A robot arm is bolted through the thin deck of a cabinet. This part lies under the deck and carries the arm. Datum: the arm's vertical axis, at the deck's underside.

- Arm: six M5 screws on a 110 mm circle, the first at 30° from the long axis. They reach 12 mm below the datum.
- Cables rise through a 40 mm hole on the axis.
- Four square steel tubes, 60 mm wide, stand at 255 mm lengthwise and 150 crosswise from the axis. They are cut to length to suit.
- The deck also needs support well outside the tubes, as people put parts on it.
- The cabinet's inside is about 810 × 615 mm with 148 mm corner radii.
- Load: the arm tilts with up to 229 Nm in any direction, and must not sway noticeably.
- Indoors, dry. 100 a year.

Sway matters more than strength here, so the part is thick steel: 20 mm S235, cut by laser and welded to the tubes. Its threads are drilled and tapped after welding, so that heat cannot shift them. They are 14 mm deep for 12 mm of screw, and stay blind.

The outline is 590 × 460 mm, which passes the tubes on every side and leaves room for the welds. Crosswise it passes them by 50 mm, but lengthwise by only 10 mm, and there the deck overhangs by 110 mm. The deck is 12 mm aluminium, held by the arm's foot 230 mm further in. 100 N of parts on the edge of a strip 100 mm wide then bend it by 100 × 110² × (110 + 230) / (3 × 70,000 × 14,400) = 0.14 mm, so the plate need not be longer. Four windows take out about a third of the weight. What remains follows the load: a round pad of 85 mm radius under the arm, a 90 mm rib from it to each tube, and a 40 mm rim for the deck. The windows' corners have 10 mm radii.

Left sharp, the cut edges would chafe the cables in the 40 mm hole and cut hands. All of them have a 0.3 mm chamfer on both faces.

Tilting obliquely, at 60° to the long axis, is worst for a tube. 229 Nm then puts 229 × √(1/0.6² + 1/1.02²) = 443 N on that tube. The pad's edge is 211 mm away, and a 90 × 20 rib sees 443 × 211 / 6,000 = 16 MPa there.

CAD program (FreeCAD, mm):

```python
"""Backing plate. x runs lengthwise, and z counts from the floor that the cabinet's vehicle stands on: the datum, the deck's underside, is at z = 556."""

import math
import FreeCAD as App
import Part
from FreeCAD import Vector

DECK_Z = 568
EDGE_BREAK = 0.3  # of the cut edges of plates that a hand or a cable meets
PITCH = {2: 0.4, 2.5: 0.45, 3: 0.5, 4: 0.7, 5: 0.8, 6: 1, 8: 1.25, 10: 1.5, 12: 1.75}
FOOT_PCD = 110
FOOT_N = 6
FOOT_FIRST = 30
FOOT_M = 5
TRUNK_D = 40
BAND = 10
DECK_LIP = 2
BACKING = 590, 460, 20
BACKING_WEBS = 40, 90, 85  # what its windows leave: rim, ribs to the columns, radius of the pad under the arm
BACKING_Z = DECK_Z - BAND - DECK_LIP - BACKING[2]
COLUMNS = (255, 150)


def polar(r, angle):
    return r * math.cos(math.radians(angle)), r * math.sin(math.radians(angle))


def circle_of(pcd, count, first=0):
    return [polar(pcd / 2, first + 360 * k / count) for k in range(count)]


def tapped(z, spots, m, depth):
    """The solids that equal tapped holes take away, down from z. depth: of the thread."""
    down = Vector(0, 0, -1)
    core = (m - PITCH[m]) / 2
    drilled = depth + 3 * PITCH[m]
    thread = Part.makeCylinder(m / 2, depth, Vector(0, 0, z), down)
    drill = Part.makeCylinder(core, drilled - depth, Vector(0, 0, z - depth), down)
    tip = Part.makeCone(core, 0, core * math.tan(math.radians(20)), Vector(0, 0, z - drilled), down)
    one = thread.fuse([drill, tip])
    return [one.translated(Vector(x, y, 0)) for x, y in spots]


def upright_edges(shape):
    return [e for e in shape.Edges if e.BoundBox.ZLength > 1]


def block(length, width, height, z):
    return Part.makeBox(length, width, height, Vector(-length / 2, -width / 2, z))


def backing_plate():
    """A rim that carries the deck, and four ribs from the arm's pad to the columns."""
    (length, width, thickness), (rim, rib, pad) = BACKING, BACKING_WEBS
    angle = math.degrees(math.atan2(COLUMNS[1], COLUMNS[0]))
    base = Vector(0, 0, BACKING_Z)

    windows = block(length - 2 * rim, width - 2 * rim, thickness, BACKING_Z)
    windows = windows.cut(Part.makeCylinder(pad, thickness, base))
    for turn in (angle, -angle):
        web = block(length + width, rib, thickness, BACKING_Z)
        windows = windows.cut(web.rotated(Vector(0, 0, 0), Vector(0, 0, 1), turn))

    part = block(length, width, thickness, BACKING_Z)
    part = part.makeFillet(20, upright_edges(part))
    part = part.cut(Part.makeCylinder(TRUNK_D / 2, thickness, base))
    for window in windows.Solids:
        part = part.cut(window.makeFillet(10, upright_edges(window)))

    # its cut edges are broken on both faces
    part = part.makeChamfer(EDGE_BREAK, [e for e in part.Edges if e.BoundBox.ZLength < 1])
    return part.cut(backing_holes())


def backing_holes():
    return tapped(BACKING_Z + BACKING[2], circle_of(FOOT_PCD, FOOT_N, FOOT_FIRST), FOOT_M, 14)


result = backing_plate()
Part.show(result)
```
